The controller of a desktop plotter, a 62 x 48 mm circuit board, lies open at the rear of the bed and needs covering against fingers and dropped pens, with its signal lamp still visible. From the board's middle, M3 screws with 6 mm sleeves stand at x = -27 and 20.5, y = 20 and -12; taller than the sleeves are a power jack 9 mm wide that reaches 14.2 mm in from the left edge at y = -3.5, a 6.6 mm square terminal at (7.5, -19.9), two 6.6 mm round capacitors at (-17.8, -18.6) and (19.4, -0.5), and a 3.5 mm push-button stem at (-5.5, -5) that ends 9.5 mm above the board. Plugs are pulled upward from sockets that begin at x = 24.7.

The lamp must show through, so the cover is clear acrylic, a flat sheet cut on the laser with no further finish. It sits on the four sleeves under the board's own screws.

At 2 mm thick its top is 8 mm above the board, and the button still stands 1.5 mm proud through a 4.5 mm hole. Thicker sheet would start to bury it.

The jack, the terminal and the capacitors are too tall to go under. I could raise the cover above them, but then the button would be out of reach. Each gets a notch with 0.3 mm of room all round. The notches are open to the edge, so no thin strip is left there to snap.

The right edge stops at 24.5 mm, just short of the sockets, so plugs come out with the cover in place. The narrowest land, between the jack's notch and a screw hole, is 2 mm, so those screws are only nipped up.

The part in CadQuery (millimetres):

```python
"""Board cover."""

import cadquery as cq

M3_CLEAR = 3.4
M4_CLEAR = 4.5
BOARD_W = 62
BOARD_L = 48
BOARD_HOLES = [(x, y) for x in (-27, 20.5) for y in (20, -12)]
COVER_T = 2
COVER_RIGHT = 24.5
COVER_ROOM = 0.3
JACK_Y = -3.5
JACK_W = 9
JACK_L = 14.2
BUTTON_AT = (-5.5, -5)
CANS, CAN_D = [(-17.8, -18.6), (19.4, -0.5)], 6.6
TERMINAL_AT = (7.5, -19.9)
TERMINAL_W = 6.6


def holes(d, *centres):
    """Round holes, as a tool to cut with."""
    return cq.Workplane("XY").pushPoints(centres).circle(d / 2).extrude(COVER_T)


def notch(centre, width, length):
    """A notch with rounded corners, as a tool to cut with."""
    return (
        cq.Workplane("XY")
        .pushPoints([centre])
        .rect(width, length)
        .extrude(COVER_T)
        .edges("|Z")
        .fillet(COVER_ROOM)
    )


cover = (
    cq.Workplane("XY")
    .box(BOARD_W / 2 + COVER_RIGHT, BOARD_L, COVER_T, centered=False)
    .translate((-BOARD_W / 2, -BOARD_L / 2, 0))
    .edges("|Z")
    .fillet(2)
    .cut(holes(M3_CLEAR, *BOARD_HOLES))
    .cut(holes(M4_CLEAR, BUTTON_AT))
)

# jack, terminal and capacitors stand in notches
jack = notch((-BOARD_W / 2, JACK_Y), 2 * (JACK_L + COVER_ROOM), JACK_W + 2 * COVER_ROOM)
terminal = notch(
    (TERMINAL_AT[0], -BOARD_L / 2),
    TERMINAL_W + 2 * COVER_ROOM,
    2 * (TERMINAL_AT[1] + BOARD_L / 2 + COVER_ROOM) + TERMINAL_W,
)
cover = cover.cut(jack).cut(terminal)

can_w = CAN_D + 2 * COVER_ROOM
front_can = (
    cq.Workplane("XY")
    .pushPoints([(CANS[0][0], -BOARD_L / 2)])
    .slot2D(2 * (CANS[0][1] + BOARD_L / 2) + can_w, can_w, 90)
    .extrude(COVER_T)
)
right_can = (
    cq.Workplane("XY")
    .pushPoints([(COVER_RIGHT, CANS[1][1])])
    .slot2D(2 * (COVER_RIGHT - CANS[1][0]) + can_w, can_w)
    .extrude(COVER_T)
)

result = cover.cut(front_can).cut(right_can)
```
